1,600 a year, please: the shaft that holds the turning half of a multicopter motor in its bearings and centres the propeller hub.

From the motor's seat upward: two bearings with 12 mm bores lie at z = 4 to 12 and 29 to 37, and the shaft must slide into them by hand. A 12 × 1 circlip holds the lower one from below, at z = 4. The bell has a 12 mm bore from z = 40.5 to 51, and the shaft is pressed in from above. The hub sits at z = 51 with a 16 mm bore, which a plate closes at z = 64.9. The motor plate's pilot is hollow, with 18 mm free.

A spring between bearings and bell pushes with 580 N, and the propeller can add 285 N in the same direction, at 3,800 rpm. Rain gets in.

The seats must run true and not wear or rust, so I turn the shaft from 420 stainless, harden it to 45 HRC and grind all seats in one holding.

The journal is 11.99 mm, which slides into the bearings. Just below the bell it steps up to 12.04 mm for a press fit. One bar thus passes both bearings freely and grips only at the end.

On top is a head of 15.96 mm, 3 mm high. Its rim centres the hub, and its underside bears on the bell. Spring and propeller both push the bell upward, so this shoulder takes the force and the press fit needn't. With a plain corner under the head it wouldn't seat flat: the grinding wheel leaves a radius there, and the edge of the bell's bore would ride on it. So the wheel runs out into a groove right under the head, 1 mm wide and 11.6 mm across, which still leaves 9.5 mm of press fit.

The same 865 N ends at the circlip. Its groove is 11.5 mm across, 0.245 mm deep, so it bears on π × 11.745 × 0.245 = 9.0 mm²: 96 MPa, little for hardened steel. The shaft ends at z = 1, with a lead-in for the bearings.

The part in CadQuery (millimetres):

```python
"""Motor shaft."""

import cadquery as cq

LEAD_IN = 0.5
SHAFT_D = 12
BEARING_Z = (4, 29)
BELL_ROOF = 40.5
BELL_TOP = 51
SPIGOT_D = 16
SPIGOT_H = 3


def ring(outside, bore, z0, z1):
    return cq.Workplane("XY", origin=(0, 0, z0)).circle(outside / 2).circle(bore / 2).extrude(z1 - z0)


def solid_bar(profile, *grooves):
    """A solid of revolution about z from (radius, z) points, less its grooves."""
    bar = (
        cq.Workplane("XZ")
        .polyline([(0, profile[0][1]), *profile, (0, profile[-1][1])])
        .close()
        .revolve(360, (0, 0, 0), (0, 1, 0))
    )
    for r, z0, z1 in grooves:
        bar = bar.cut(ring(30, 2 * r, z0, z1))
    return bar


SHAFT_GROOVE = (5.75, BEARING_Z[0] - 1.1, BEARING_Z[0])
SHAFT_RELIEF = (5.8, BELL_TOP - 1, BELL_TOP)  # the grinding wheel runs out here, so that the head seats flat on the bell
JOURNAL_R = (SHAFT_D - 0.01) / 2  # g5
SHAFT_PROFILE = [(JOURNAL_R - LEAD_IN, 1), (JOURNAL_R, 1 + LEAD_IN), (JOURNAL_R, BELL_ROOF - 1), (SHAFT_D / 2 + 0.02, BELL_ROOF - 0.5), (SHAFT_D / 2 + 0.02, BELL_TOP),
                 (SPIGOT_D / 2 - 0.02, BELL_TOP), (SPIGOT_D / 2 - 0.02, BELL_TOP + SPIGOT_H)]

result = solid_bar(SHAFT_PROFILE, SHAFT_GROOVE, SHAFT_RELIEF)
```
